- Connects one end of an AAA cell to the circuit board above it in a toy remote.
- Datum: the board's underside; depths are measured down from it.
- Board: 1.6 mm thick, with a slot of 3.9 x 1 mm for each contact. The contact is soldered there and has no other support.
- Cell: 44.3 mm long, its axis 8.9 mm deep. Its end lies 1.8 mm in front of the slot's middle. The plus pole is a pip 3.7 mm across.
- Before ribs stop it, the cell can move a further 0.6 mm toward the contact at its minus end, and 0.1 mm at its plus end. These ribs stand 5.2 mm apart, on either side of the contact. At the plus end they stand 2.9 mm in front of the slot's middle, and must keep a reversed cell's flat end off the free contact.
- Cells are pushed in from below, opposite the board.
- It must stay springy through many cell changes.
- 1,200,000 a year.

The contact hangs from its solder joint, so it is a single cantilever leaf: 301 spring strip, 0.2 mm thick and 4 mm wide, stamped and bent twice. That suits more than a million pieces a year. It is nickel-plated, because solder doesn't wet bare stainless steel with the mild fluxes used on boards.

The leaf leans 12.5° toward the cell, then bends back by 47.5°. The knee touches the cell 9.6 mm deep, within the pip. The tail below it slopes away and guides a cell in from underneath.

The stiffness is 3EI/L³ = 1.7 N/mm, and each millimetre of travel adds about 620 MPa in the leaf at the root, and 730 MPa in the tab there, which is only 3.4 mm wide. The shape is drawn as it sits against a cell. The free leaf must be set further forward: 0.9 mm would give 1.5 N, and with the 0.6 mm of cell movement about 1100 MPa in the tab. A reversed cell is worse: its flat end rests on the ribs at one end, and at the other its pip passes between the ribs and pushes the contact back 2.0 mm, which makes about 1460 MPa. Full-hard strip yields at about 965 MPa and would stay bent, so the strip must be ordered harder: 1700 MPa tensile strength, which yields at about 1500 MPa, with the leaf's length along the rolling direction so that the bends don't crack. At the plus end 0.9 mm leaves the free leaf only 0.2 mm behind the ribs. This needs testing, also with reversed cells.

A 3.4 mm tab passes through the slot and stands 1 mm above the board for solder. The leaf's shoulders overlap the slot by only 0.05 mm a side, so a jig must hold the height. It must also hold the contact upright and in the slot's middle: the slot's round ends leave the tab 0.33 mm of play each way across the slot, which is worth 0.6 N at the cell and is more than the 0.2 mm that keeps the free leaf behind the ribs.

The part in FreeCAD (millimetres):

```python
"""Cell contact."""

import math
import FreeCAD as App
import Part
from FreeCAD import Vector

CONTACT_T, CONTACT_W, CONTACT_TAB, CONTACT_R = 0.2, 4, (3.4, 2.6), 1
CONTACT_LEGS, CONTACT_BENDS = (1.6, 7.7, 3.8), (12.5, -47.5)


def contact_path():
    """The leaf's middle line in (x, z) from the board's underside: for each run and bend, its points and the normals there."""
    here, heading, radius, out = Vector(0, 0, 0), 0, CONTACT_R + CONTACT_T / 2, []
    side = lambda a: Vector(math.cos(math.radians(a)), 0, math.sin(math.radians(a)))
    for length, bend in zip(CONTACT_LEGS, (*CONTACT_BENDS, 0)):
        end = here + side(heading - 90) * length
        out.append([(here, side(heading)), (end, side(heading))])
        if bend:
            r = math.copysign(radius, bend)
            centre = end + side(heading) * r
            out.append([(centre - side(a) * r, side(a)) for a in (heading, heading + bend / 2, heading + bend)])
            here, heading = out[-1][-1][0], heading + bend
    return out


path = contact_path()
back = [run[::-1] for run in path[::-1]]
edges = []
for way, runs in ((CONTACT_T / 2, path), (-CONTACT_T / 2, back)):
    for run in runs:
        points = [p + n * way for p, n in run]
        curve = Part.LineSegment(*points) if len(points) == 2 else Part.Arc(*points)
        edges.append(curve.toShape())
    p, n = runs[-1][-1]
    edges.append(Part.LineSegment(p + n * way, p - n * way).toShape())

profile = Part.Face(Part.Wire(edges))
profile.translate(Vector(0, -CONTACT_W / 2, 0))
leaf = profile.extrude(Vector(0, CONTACT_W, 0))
tab = Part.makeBox(CONTACT_T, CONTACT_TAB[0], CONTACT_TAB[1], Vector(-CONTACT_T / 2, -CONTACT_TAB[0] / 2, 0))

result = leaf.fuse(tab).removeSplitter()
Part.show(result)
```
